Each chiller sheds about 350 W to air through six equal fin packs, three bonded side by side on each of two flat sink bases; that makes 6,000 packs a year. A base is 116 mm long in the direction of the air and 120 mm high. Two rows of bolts run along it, 22 mm above and below its centre, under springs of 12 mm diameter, so a pack has 32 mm of height between or outside the rows. A 12 mm high skirt on the floor stands 43.5 mm off the base, and above it the cover stands 45 mm off. A fan pulls 93 m³/h of room air through all the packs together. The packs are joined to the bases with thermal epoxy, and carry no load.

The pack needs much surface in little room, with gaps finer than an extrusion of this depth allows. I fold it from 0.4 mm aluminium 1050-H14, which is nearly pure, so it conducts well and folds without cracking.

Sixteen legs at 2 mm pitch, 43 mm high and 116 mm long, give 0.16 m² a pack. The 1.6 mm gaps pass the air at about 4 m/s. Flat crests give the epoxy a broad joint.

The pack is 30.4 mm wide, which leaves 0.8 mm to the springs on each side. Its tips clear the skirt by 0.5 mm and the cover by 2 mm, where some air slips past.

Each leg carries about 3.6 W. Along 43 mm of 0.4 × 116 mm section its mean temperature is only some 5 K below the root's, so the full height still works.

The model, in build123d:

```python
"""Air fin."""

from build123d import *

SINK_L = 116
AIR_FIN = dict(thickness=0.4, pitch=2, height=43, count=16, length=SINK_L)


def folded_fin(thickness, pitch, height, count, length, offset=0):
    strip = offset or length
    with BuildPart() as wave:
        with BuildSketch(Plane.XZ):
            with Locations(*[(k * pitch, height / 2) for k in range(count)]):
                Rectangle(thickness, height)
            with Locations(*[((k + 0.5) * pitch, thickness / 2 if k % 2 else height - thickness / 2) for k in range(-1, count - 1)]):
                Rectangle(pitch, thickness)
        extrude(amount=-strip)
    with BuildPart() as fin:
        with Locations(*[(k % 2 * pitch / 2, k * strip) for k in range(length // strip)]):
            add(wave.part)
        with Locations((-thickness / 2, 0)):
            Box((count - 1) * pitch + thickness, length, height, align=Align.MIN, mode=Mode.INTERSECT)
    return fin.part


result = folded_fin(**AIR_FIN)
```
